Each axle module of our research car needs a level shelf to carry the steering pivot. That makes 20 a year.

Datum: module centre, x toward the deck, y sideways.
- Support: two steel flanges under the shelf, running along x, flat from y = ±93 to ±111. Corner posts limit it to x = ±89 there.
- Pivot housing: a 56 mm barrel hangs through at x = 50, y = 0. Its 88 mm flange lies on top, with M6 screws at (75.8, ±25.8) and (31.8, ±31.6).
- Encoder bridge on top: M6 at (50, ±78).
- Braking resistor underneath: M4 at (-40, ±33).
- A 6 mm setting pin at (-5, 0) must fit closely.
- Screws with 16 mm heads must pass down through it at x = ±40 and ±74, y = ±60.

The steering briefly puts 5.4 kN sideways on the housing and tilts it about x with 200 N m.

Tilt is the hard case. Over supports about 196 mm apart, 200 N m makes a pair of 1.0 kN forces. Beside the barrel that bends the plate with about 71 N m. Mild steel plate of 6.35 mm has roughly 1,100 mm³ there, so it sees about 65 MPa. The thickness also gives an M6 thread six turns, so the screws of housing, bridge and resistor go straight into the plate and no nuts are needed in a closed module.

The outline is laser cut. Its sides stop at y = ±104, which leaves 7 mm of flat flange for a weld. The ends stay 6 mm clear of the posts, and a nose runs out to x = 98 to back the housing's flange.

The screw heads pass through 18 mm holes. At x = -74 only 0.1 mm of metal would remain at the edge, so those two are opened into slots. Threads and the reamed pin hole are drilled in a jig afterwards.

CAD program (CadQuery, mm):

```python
"""Steering shelf."""

from math import cos, radians, sin
import cadquery as cq

T64 = 6.35
POST = 31.75
POST_X = 105
CHEEK_Y = 118
MODULE_BOLT_X = (-74, -40, 40, 74)
SHAFT_X = 50
HOUSING_D = 56
HOUSING_PCD = 73
RIG_PIN_D, RIG_PIN_R = 6, 55  # a pin through lever and shelf holds the axle straight while toe and encoder are set
BRIDGE_BOLT_Y = 78
SPINE_Y = 60
RESISTOR_X = -40
EAR = 7
UNITS = {"Brake resistor": (52, 82, 40)}
SIDES = (1, -1)


def polar(radius, angle):
    return radius * cos(radians(angle)), radius * sin(radians(angle))


def both_sides(points):
    """Half an outline and its mirror image across u."""
    return [*points, *[(u, -v) for u, v in reversed(points)]]


MODULE_BOLTS = [(x, s * SPINE_Y) for s in SIDES for x in MODULE_BOLT_X]
HOUSING_BOLTS = [(SHAFT_X + x, s * y) for x, y in (polar(HOUSING_PCD / 2, angle) for angle in (45, 120)) for s in SIDES]
BRIDGE_BOLTS = [(SHAFT_X, s * BRIDGE_BOLT_Y) for s in SIDES]
RESISTOR_BOLTS = [(RESISTOR_X, s * (UNITS["Brake resistor"][0] / 2 + EAR)) for s in SIDES]


def make_steering_shelf():
    side, end = CHEEK_Y - 14, POST_X - POST / 2 - 6
    shelf = (
        cq.Workplane("XY")
        .polyline(both_sides([(SHAFT_X + 48, 50), (end, 80), (end, side), (-end, side)]))
        .close()
        .extrude(T64)
    )
    shelf = shelf.edges("|Z").edges("<Y or >Y").fillet(4)
    shelf = shelf.edges("|Z").edges(cq.selectors.BoxSelector((end - 1, -90, -1), (SHAFT_X + 49, 90, T64 + 1))).fillet(10)
    return (
        shelf.faces(">Z")
        .workplane(origin=(0, 0, T64))
        .pushPoints([(SHAFT_X, 0)])
        .hole(HOUSING_D + 0.3)
        .pushPoints(MODULE_BOLTS)  # the driver's way to the module bolts
        .hole(18)
        .pushPoints([(MODULE_BOLT_X[0] - 10, s * SPINE_Y) for s in SIDES])
        .rect(20, 18)
        .cutBlind(-T64)
        .pushPoints(HOUSING_BOLTS + BRIDGE_BOLTS)
        .hole(6)
        .pushPoints(RESISTOR_BOLTS)
        .hole(4)
        .pushPoints([(SHAFT_X - RIG_PIN_R, 0)])
        .hole(RIG_PIN_D)
    )


result = make_steering_shelf()
```
